This piece closes the rear of a servo motor and carries its rear bearing; 20,000 a year. Datum: front joint face, z rearward, Y up.

- Body outline: 60 mm square, corners cut away. Rear joint face at z = 6.
- Bearing 26 x 8 mm, z = -6 to 2, free to slide; 156 N radial. Two nested wave washers, 1.5 mm high together, push it forward with 88 N.
- Shaft stub 8 mm, running through.
- Front neighbour: centring seat 55 mm, 1.8 deep, interrupted for 26° each side of the top (about 24 mm across), where a block 19.4 wide stands from y = 23.5. Resin with a 32.8 mm opening lies below z = -2.2.
- M3 tie screws at (-16, 26.3) and every 90°; heads with washers, 3.8 mm high, stay below the rear face.
- Rear cover: M2.5 screws at (16, 26.3) and every 90°, outside its seal.
- Encoder ring, bore 35 mm: three M2.5 screws at radius 20.5, at 90°, 210° and 330°, reaching 3.8 mm in.

A bearing boss, a thin web and several small bosses in one piece suit a die casting in A380. Seats and joint faces carry 0.5 mm of stock for machining.

The bearing sits in a boss that reaches forward to z = -6. The boss wall is 2.3 to 2.7 mm with its draft, and clears the resin by about 0.9 mm. The seat is 26.02 mm, so the outer ring slides. Its floor at z = 3.5 leaves the 1.5 mm that the washers need. A 9 mm hole passes the stub.

A 54.99 mm spigot, 1.5 high, centres the shield and is left out behind the block on top. At the rear, a 34.75 mm pilot centres the encoder ring.

The web is 3 mm. Bosses under the encoder screws deepen the metal to 5.5 mm, enough for their 3.8 mm. The tie screws seat at z = 2 in side notches, so their heads end 0.2 mm below the face. The cover's threads are blind, as water can reach them.

The part in FreeCAD (millimetres):

```python
"""Rear shield."""

import math
import FreeCAD as App
import Part
from FreeCAD import Vector

PITCH = {2: 0.4, 2.5: 0.45, 3: 0.5, 4: 0.7, 5: 0.8}
SIZE = 60
CHANNEL_R = 5.5  # the corner channels clear the mounting screws
FLAT = 19.25  # half the width of a side
EDGE_R = 0.8
CAST_DRAFT = 1.5
CORE_DRAFT = 3
MOULDED_FIT = 0.25
STOCK = 0.5  # on the machined faces of the die castings
SCREW_X, SCREW_Y = 16, 26.3  # tie screws at -X of each side, cover screws at +X
TIE_HOLE = 3.4
FLANGE_L = 9.5
FRAME_L = 33
RING_L = 9
SHIELD_L = 6
FRAME_Z = FLANGE_L
RING_Z = FRAME_Z + FRAME_L
SHIELD_Z = RING_Z + RING_L
LEAD_IN = 0.4
SPIGOT_FIT = 0.01  # the body's three spigots line up the two bearings, and so set the shaft square to the flange
RING_SEAT_D = 55
SOCKET_BLOCK_W, SOCKET_BLOCK_Y = 19.4, 23.5
REAR_BEARING = (10, 15.1, 26, 8)  # 6000
REAR_BEARING_Z = 45.5
WAVE_H = 1.5  # of both: 88 N of preload, against 74 N of rated thrust
REAR_BOSS_D, SHIELD_HOLE, SHIELD_WEB = 31, 9, 3
SHIELD_POCKET_D, SHIELD_SPIGOT_H = 50.6, 1.5
TIE_SEAT, TIE_NOTCH_R = 2, 3.2
COVER_THREAD = 4  # blind, as these screws stand outside the gasket
HOLDER_PILOT_D, HOLDER_PILOT_H = 35, 1
HOLDER_BOSS_D = 5.6
HOLDER_SCREW_R = 20.5
HOLDER_SCREW_ANGLES = (90, 210, 330)
BREAK = 0.3


def polar(radius, angle):
    return radius * math.cos(math.radians(angle)), radius * math.sin(math.radians(angle))


def fourfold(x, y):
    return [(x, y), (-y, x), (-x, -y), (y, -x)]


def slope(angle):
    return math.tan(math.radians(angle))


TIE_AT = fourfold(-SCREW_X, SCREW_Y)
COVER_SCREW_AT = fourfold(SCREW_X, SCREW_Y)
HOLDER_SCREW_AT = [polar(HOLDER_SCREW_R, a) for a in HOLDER_SCREW_ANGLES]


def outline(corners):
    """A closed wire through (point, radius) corners; a radius of 0 leaves the corner sharp."""
    spans = []
    for k, (point, radius) in enumerate(corners):
        if not radius:
            spans.append((point, None, point))
            continue
        back = (corners[k - 1][0] - point).normalize()
        ahead = (corners[(k + 1) % len(corners)][0] - point).normalize()
        half = back.getAngle(ahead) / 2
        reach = radius / math.tan(half)
        middle = (back + ahead).normalize() * (radius / math.sin(half) - radius)
        spans.append((point + back * reach, point + middle, point + ahead * reach))
    edges = []
    for k, (start, middle, end) in enumerate(spans):
        edges.append(Part.LineSegment(spans[k - 1][2], start).toShape())
        if middle is not None:
            edges.append(Part.Arc(start, middle, end).toShape())
    return Part.Wire(edges)


def section(z):
    """The body's outline at a height: a square with four corner channels, narrowed by the draft."""
    inset = (z + STOCK) * slope(CAST_DRAFT)
    side, flat = SIZE / 2 - inset, FLAT - inset
    radii = (EDGE_R - inset, CHANNEL_R + inset, EDGE_R - inset)
    corners = []
    for points in zip(fourfold(side, flat), fourfold(flat, flat), fourfold(flat, side)):
        corners += [(Vector(x, y, z), radius) for (x, y), radius in zip(points, radii)]
    return outline(corners)


def drafted(lower, upper):
    """A solid with straight drafted sides between two outlines."""
    return Part.makeLoft([lower, upper], True, True)


def turned(points, radius=0, rounded=()):
    """A solid of revolution about Z from (radius, z) points; the listed corners are rounded."""
    profile = outline([(Vector(r, 0, z), radius if k in rounded else 0) for k, (r, z) in enumerate(points)])
    return Part.Face(profile).revolve(Vector(0, 0, 0), Vector(0, 0, 1), 360)


def drill_depth(d, thread):
    return thread + 1.6 * PITCH[d]


def tapped(d, thread):
    """A blind tapped hole that runs down from z = 0: the thread, and the core hole under it."""
    core = (d - PITCH[d]) / 2
    depth = drill_depth(d, thread)
    hole = Part.makeCylinder(d / 2, thread, Vector(0, 0, -thread))
    return hole.fuse(Part.makeCylinder(core, depth, Vector(0, 0, -depth)))


def corner_notch(z):
    """The outline of a recess that is open to one side and to the channel beside it."""
    grow = (z - TIE_SEAT) * slope(CORE_DRAFT)
    x, y = TIE_NOTCH_R - SCREW_X + grow, SCREW_Y - TIE_NOTCH_R - grow
    return outline([(Vector(x, y, z), TIE_NOTCH_R + grow), (Vector(x, y + 12, z), 0),
                    (Vector(x - 12, y + 12, z), 0), (Vector(x - 12, y, z), 0)])


def shield_pocket():
    """The cast ring pocket between the bearing boss and the spigot."""
    nose = REAR_BEARING_Z - SHIELD_Z - STOCK
    boss, pocket, web = REAR_BOSS_D / 2, SHIELD_POCKET_D / 2, SHIELD_L - SHIELD_WEB
    deep = (web - nose) * slope(CORE_DRAFT)
    return turned([(boss - deep / 2, nose), (boss + deep / 2, web), (pocket - deep, web), (pocket, nose)], 1, (1, 2))


def socket_gap():
    """The spigot is left out behind the power socket."""
    rim = -SHIELD_SPIGOT_H - STOCK
    grow = (STOCK - rim) * slope(CORE_DRAFT)
    radius = RING_SEAT_D / 2 + STOCK + 0.2
    wires = []
    for z, g in ((rim, grow), (STOCK, 0)):
        x, y = (SOCKET_BLOCK_W + 5) / 2 + g, SOCKET_BLOCK_Y - STOCK - g
        far = SOCKET_BLOCK_Y - STOCK + SIZE / 4 + g
        wires.append(Part.makePolygon([Vector(-x, y, z), Vector(x, y, z), Vector(x, far, z), Vector(-x, far, z), Vector(-x, y, z)]))
    disc = Part.makeCone(radius + grow, radius, STOCK - rim, Vector(0, 0, rim))
    return disc.common(drafted(*wires))


def shield_outside():
    """The turned outside of the shield, from the bearing boss round to the shaft opening."""
    spigot, pilot = (RING_SEAT_D - SPIGOT_FIT) / 2, (HOLDER_PILOT_D - MOULDED_FIT) / 2
    nose, top = REAR_BEARING_Z - SHIELD_Z, SHIELD_L + HOLDER_PILOT_H
    front = [(REAR_BOSS_D / 2 + 3, nose), (REAR_BOSS_D / 2 + 3, -SHIELD_SPIGOT_H), (spigot - LEAD_IN, -SHIELD_SPIGOT_H),
             (spigot, LEAD_IN - SHIELD_SPIGOT_H), (spigot, 0), (SIZE * 0.62, 0)]
    rear = [(SIZE * 0.62, SHIELD_L), (pilot, SHIELD_L), (pilot, top - BREAK), (pilot - BREAK, top), (SHIELD_HOLE / 2, top)]
    return front, rear


def shield_bore():
    """The turned inside of the shield, from the boss to the shaft opening: the bearing slides in it."""
    seat, nose = REAR_BEARING[2] / 2 + 0.01, REAR_BEARING_Z - SHIELD_Z
    floor = nose + REAR_BEARING[3] + WAVE_H
    return [(seat + LEAD_IN, nose), (seat, nose + LEAD_IN), (seat, floor), (SHIELD_HOLE / 2, floor)]


(front, rear), blind = shield_outside(), tapped(2.5, COVER_THREAD)
body = drafted(section(REAR_BEARING_Z - SHIELD_Z - STOCK), section(SHIELD_L + HOLDER_PILOT_H + STOCK))
shield = turned(front + rear + shield_bore()[::-1]).common(body)
shield = shield.cut(shield_pocket()).cut(socket_gap())

web = SHIELD_L - SHIELD_WEB
for x, y in HOLDER_SCREW_AT:
    shield = shield.fuse(Part.makeCone(HOLDER_BOSS_D / 2 - 0.2, HOLDER_BOSS_D / 2, web - STOCK, Vector(x, y, STOCK)))

notch = drafted(corner_notch(TIE_SEAT), corner_notch(TIE_SEAT + SHIELD_L))
for k in range(4):
    shield = shield.cut(notch.rotated(Vector(0, 0, 0), Vector(0, 0, 1), 90 * k))
for x, y in TIE_AT:
    shield = shield.cut(Part.makeCylinder(TIE_HOLE / 2, SHIELD_L, Vector(x, y, 0)))
for x, y in COVER_SCREW_AT:
    shield = shield.cut(blind.translated(Vector(x, y, SHIELD_L)))
for x, y in HOLDER_SCREW_AT:
    shield = shield.cut(Part.makeCylinder(2.5 / 2, SHIELD_L, Vector(x, y, 0)))  # M2.5

result = shield.removeSplitter()
Part.show(result)
```
